Two gearboxes face each other across a rover's axle with 63.4 mm between them, and this part ties them together and gives their bolts a firm seat, since the gearboxes are plastic. Taking the axle as datum, two M3 bolts come through each gearbox 20.5 mm up the motor, 8.75 mm to either side of its centre line, and stand 5.2 mm out of it to take nuts 5.5 mm across flats and 2.4 mm high; the output shafts also stand 9 mm into the gap at the axle. It is slid in after the motors are in place, while the bolts are drawn back flush with the gearboxes, steadies them against 2.2 N sideways at each tyre, and is needed 2,000 times a year for dry indoor use with humid storage.

A folded channel does this with two bends: 1 mm DC01 steel, laser-cut and powder coated. Its tabs lie flat on the gearboxes, so the nuts press on steel and spread their load over the plastic.

The part is 62.9 mm wide, 0.25 mm less than the gap at each side. Its own coat and the frame's under the gearbox take 0.12 mm, and the rest lets it slide in; the bolts then close the play.

Each tab is 12.5 mm wide and stays clear of the output shaft. The web's top lies 14.5 mm from the motor's centre line. That leaves the upper nut's corner about 0.6 mm from the inside of the bend, so the nut sits flat, but it has to be held with pliers. The holes come close to the bends, so the tabs are folded on a narrow die. Between the tabs the web steps 8 mm up the motor and has two 13 x 3 mm slots.

CAD program (CadQuery, mm):

```python
"""Cross brace. y runs up the motors from the axle, z square to the motors' axes."""

import cadquery as cq

SHEET = 1
BEND_R = 1  # inside radius of every bend
BEND_OUT = BEND_R + SHEET
M3_HOLE = 3.4
SLOT_W = 3
EDGE_R = 2  # corners that hands meet
BODY_W = 103
BRACE_RISE = 14.5  # the web's top face above the motor's axis
BRACE_TAB_W, BRACE_TAB_END = 12.5, 12
BRACE_ARCH, BRACE_CROWN_W, BRACE_SPAN_W = 8, 44.5, 34.5
BRACE_SLOT_L, BRACE_SLOT_PITCH = 13, 23
BRACE_GAP = 0.25  # at each tab: two coats, and play to slide in; the bolts draw the frame's springy legs, which carry the gearboxes, in by the play
CASE_T = 18.8
BOLT_X = 20.5
BOLT_PITCH = 17.5
WALL_IN = BODY_W / 2 - SHEET
BRACE_W = 2 * (WALL_IN - CASE_T - BRACE_GAP)


def channel(width, top, bottom, length):
    """A channel along y from the origin that is open downward, by its outer sizes."""
    def block(w, t, radius):
        return (
            cq.Workplane("XY", origin=(0, 0, bottom))
            .box(w, length, t - bottom, centered=(True, False, False))
            .edges("|Y and >Z").fillet(radius)
        )

    return block(width, top, BEND_OUT).cut(block(width - 2 * SHEET, top - SHEET, BEND_R))


low, high = BOLT_X - BRACE_TAB_W / 2, BOLT_X + BRACE_TAB_W / 2
outline = (
    cq.Workplane("XY")
    .polyline([
        (0, low + BRACE_ARCH), (BRACE_SPAN_W / 2, low + BRACE_ARCH), (BRACE_SPAN_W / 2 + BRACE_ARCH, low), (BRACE_W / 2, low), (BRACE_W / 2, high),
        (BRACE_W / 2 - BEND_OUT, high), (BRACE_CROWN_W / 2, high + BRACE_ARCH), (0, high + BRACE_ARCH),
    ])
    .close()
    .extrude(BRACE_W, both=True)
    .mirror("YZ", union=True)
)
slots = (
    cq.Workplane("XY", origin=(0, BOLT_X + BRACE_ARCH, 0))
    .rarray(BRACE_SLOT_PITCH, 1, 2, 1)
    .slot2D(BRACE_SLOT_L, SLOT_W)
    .extrude(BRACE_W)
)
bolt_holes = (
    cq.Workplane("YZ", origin=(0, BOLT_X, 0))
    .rarray(1, BOLT_PITCH, 1, 2)
    .circle(M3_HOLE / 2)
    .extrude(BRACE_W, both=True)
)
brace = (
    channel(BRACE_W, BRACE_RISE, -BRACE_TAB_END, BRACE_TAB_W + BRACE_ARCH)
    .translate((0, low, 0))
    .intersect(outline)
    .cut(slots)
    .edges("|X and <Z").fillet(EDGE_R)
    .cut(bolt_holes)
)

result = brace
```
